- This torsion spring shuts a light gate. One end is held on the post; the other is wound by a plug and then moves with the gate.
- Both ends sit on 12.5 mm round seats on one axis, 11.5 mm above the timber. Beyond each seat an 11.4 mm guide reaches about 19 to 20 mm into the spring, measured from the groove.
- Each seat has a groove for the wire's end, 3.1 mm wide at its floor, square to the axis and centred 1.9 mm beside it. The floor lies 3.6 mm past the axis.
- From the post groove as datum, the plug groove is 130 mm along. Unwound, the post groove opens straight down. The plug groove opens 55 degrees anticlockwise from straight up, seen from the post end.
- The plug is wound anticlockwise in that view. It must give at least 0.53 N m at 45 degrees and 1.06 N m at 105 degrees.
- Opening the gate adds 94 degrees of twist and 34 degrees of bow.
- Outdoors; 100,000 a year.

Winding should tighten the coil, so that it grips its seats; with this sense of turn that means a left-hand coil. I use 2.8 mm EN 10270-1 SH wire on a 15 mm mean diameter. The 12.2 mm bore presses onto the 12.5 mm seats and still clears the guides when wound.

The grooves' positions call for 19.4 turns at 6.7 mm pitch, of which 17.4 work. That gives 0.76 N m a radian: 0.6 N m at 45 degrees and 1.39 N m at 105. With the gate open the twist is 199 degrees and 2.6 N m, or 1,220 MPa of the wire's 1,860. Bow adds about 200 MPa. The 3.9 mm gaps keep the bowed turns off each other, but with the gate wide open the coil meets the timber and can rub there.

Each end bends inward on a 2.8 mm inside radius, one wire diameter, into a straight 5.6 mm tang. A wire former makes it all in one run. Zinc plating of 12 micrometres follows, with a bake, because hard wire can crack from hydrogen.

CAD program (CadQuery, mm):

```python
"""Spring, along z from the post's groove at z = 0. Down, as mounted, is midway between +x and +y."""

import math

import cadquery as cq

WIRE_D, COIL_R, PITCH = 2.8, 7.5, 6.7
FULL_TURNS = 19
HOOK_R, HOOK_ANGLE, TANG_L = 1.5 * WIRE_D, 135, 2 * WIRE_D  # each end is hooked inward
PLUG_ROLL = 55  # the plug's groove from upright, with the spring unwound
HOOK_LEAD = HOOK_ANGLE - 90
COIL_ANGLE = 360 * FULL_TURNS + 180 + PLUG_ROLL - 2 * HOOK_LEAD
COIL_L = PITCH * COIL_ANGLE / 360


def spring_path():
    """The coil along z, and at each end a hook that lies square to it."""
    coil = cq.Wire.makeHelix(PITCH, COIL_L, COIL_R, lefthand=True).Edges()[0]
    path = coil
    for end, outward in ((0, -1), (1, 1)):
        start = coil.positionAt(end)
        arm_angle = math.atan2(start.y, start.x)

        def arm(turn):
            angle = arm_angle - outward * math.radians(turn)
            return cq.Vector(math.cos(angle), math.sin(angle), 0)

        center = start - arm(0) * HOOK_R
        hook = [center + arm(HOOK_ANGLE * i / 4) * HOOK_R for i in range(5)]
        tang = arm(HOOK_ANGLE + 90)
        bend = cq.Edge.makeSpline(hook, tangents=[coil.tangentAt(end) * outward, tang])
        path = path.fuse(bend).clean()
        path = path.fuse(cq.Edge.makeLine(hook[-1], hook[-1] + tang * TANG_L)).clean()
    return cq.Wire.combine(path.Edges(), 1e-6)[0]


path = spring_path()
result = (
    cq.Workplane(cq.Plane(origin=path.positionAt(0), normal=path.tangentAt(0)))
    .circle(WIRE_D / 2)
    .sweep(path, transition="transformed")
)
```
